- Fills the gap between a control cabinet's roof and the bracket above it, so that the screw can be tightened without pulling the roof up.
- Gap: 20 mm, between two flat, parallel faces.
- Bracket above: 6.6 mm hole.
- Roof below: 1.5 mm painted steel sheet with an 8.7 mm hole, in which an M6 nut is pressed from inside.
- One M6 screw passes through from above and clamps with up to 6 kN.
- The cabinet's weight rests on other brackets.
- Indoors, hidden, dry.
- 400 a year.

Only the clamping force matters here. The spacer is a plain tube 20 mm long with a 6.6 mm bore, which lets the M6 screw through as freely as the bracket does.

The outside is 16 mm. On the roof it bears on the ring between its 0.3 mm chamfer and the 8.7 mm hole, 127 mm², so 6 kN presses with 47 MPa. The sheet and 6061 both stand that. A 10 mm tube would touch the roof on little more than the hole's rim and dent it.

It is turned from bar, parted off and faced, which makes the ends parallel. Tumbling takes off the last burrs, so the paint is not cut. In a dry, hidden place the aluminium needs no coating.

The part in OpenSCAD (millimetres):

```openscad
// Cabinet spacer.

$fn = 96;

CLEAR_6 = 6.6;
CELL = 40;
UPPER_Z = 670;
BAY_TOP = UPPER_Z - CELL;
CABINET_Z = 430;
BOX_H = 360;
OUTSIDE = 16;
LENGTH = BAY_TOP - CABINET_Z - BOX_H / 2;
CHAMFER = 0.3;

module spacer(outside, bore, length) {
    r = outside / 2;
    rotate_extrude()
        polygon([
            [bore / 2, 0],
            [r - CHAMFER, 0],
            [r, CHAMFER],
            [r, length - CHAMFER],
            [r - CHAMFER, length],
            [bore / 2, length]
        ]);
}

spacer(OUTSIDE, CLEAR_6, LENGTH);
```
